The cap stands still over a spinning ball screw nut and carries the cushion on which the robot's lifting shaft lands.

Datum: top of the nut's bearing flange. That flange is 72 mm across, with six 4.5 mm holes on a 64 mm circle from 30°; M4 threads lie beneath it. The nut turns flush with the datum out to 43.5 mm in diameter, and a 32 mm neck turns up to z 18. The shaft, 20 mm, slides and turns through everything.

The cushion is a rubber ring 32 × 21.5 × 8 mm. Its underside belongs at z 42, and it must stay centred. A hard landing gives 3 kN downward. Clean, dry surroundings. We build 300 a year.

Landing force should go down a plain tube and out through its foot into the bearing flange, past the turning nut. The tube is Ø43 outside and Ø35 inside: 1.5 mm clear of the nut's neck, with 4 mm walls. At 3 kN it sees 3,000 / 490 mm² = 6 MPa.

A 6 mm roof carries the cushion at z 42. A rim 2 mm high centres the rubber, and 6 mm of it stands proud, so the shaft's collar never reaches metal first. The hole in the roof is 21.5 mm, like the cushion's.

At the foot, a Ø72 × 4 mm flange takes six M4 screws, which also pass through the bearing's flange. The nut turns flush with that face, so a relief Ø46 × 0.5 mm keeps the cap from rubbing on it. The tube stands over this relief, and the flange, 3.5 mm thick there, carries the landing force outward. From the tube's middle at Ø39 to the relief's edge the lever is 3.5 mm, so the flange bends at no more than 6 × 3,000 × 3.5 / (π × 39 × 3.5²) = 42 MPa; 6061-T6 yields at about 240 MPa.

All of this is round, so I turn it from 6061-T6 bar in two chuckings, drill it in a jig and anodise it.

CAD program (build123d, mm):

```python
"""Stop cap."""

import math
from build123d import *

PLAY = 0.2
CLEAR = {3: 3.4, 4: 4.5, 5: 5.5, 6: 6.6, 8: 9.0}
NUT_FLANGE_D = 72
NUT_CIRCLE = 64
PULLEY_BORE = 21.5
CUSHION_D = 32
CUSHION_RIM = 2
STOP_CAP_D, STOP_CAP_H, STOP_CAP_BORE, STOP_CAP_FLANGE, STOP_CAP_ROOF, STOP_CAP_RELIEF = 43, 42, 35, 4, 6, (46, 0.5)
UP = (Align.CENTER, Align.CENTER, Align.MIN)
FLIP = Rot(180, 0, 0)


def circle(d, count, start=0):
    return [(d / 2 * math.cos(a), d / 2 * math.sin(a)) for a in (math.radians(start + 360 * k / count) for k in range(count))]


def on_top(places, z):
    return [Pos(x, y, z) for x, y in places]


def section(*points):
    """A half section (radius, z), to be revolved about z."""
    with BuildSketch(Plane.XZ) as sketch:
        Polygon(*points, align=None)
    return sketch.sketch


def cut_with(profile, places):
    """Subtracts the revolved profile at each place; a place's z points out of the work."""
    with BuildPart() as tool:
        revolve(profile, Axis.Z)
    add([place * tool.part for place in places], mode=Mode.SUBTRACT)


def holes(places, d, depth, lead=0):
    mouth = [(d / 2 + lead, 0), (d / 2, -lead)] if lead else [(d / 2, 0)]
    cut_with(section((0, 0), *mouth, (d / 2, -depth), (0, -depth)), places)


NUT_HOLES = circle(NUT_CIRCLE, 6, 30)

with BuildPart() as cap:
    Cylinder(NUT_FLANGE_D / 2, STOP_CAP_FLANGE, align=UP)
    Cylinder(STOP_CAP_D / 2, STOP_CAP_H + CUSHION_RIM, align=UP)
    holes([Pos(0, 0, STOP_CAP_H + CUSHION_RIM)], CUSHION_D + PLAY, CUSHION_RIM)  # centres the cushion
    for d, depth in (STOP_CAP_RELIEF, (STOP_CAP_BORE, STOP_CAP_H - STOP_CAP_ROOF), (PULLEY_BORE, STOP_CAP_H)):
        holes([FLIP], d, depth)
    holes(on_top(NUT_HOLES, STOP_CAP_FLANGE), CLEAR[4], STOP_CAP_FLANGE)

result = cap.part
```
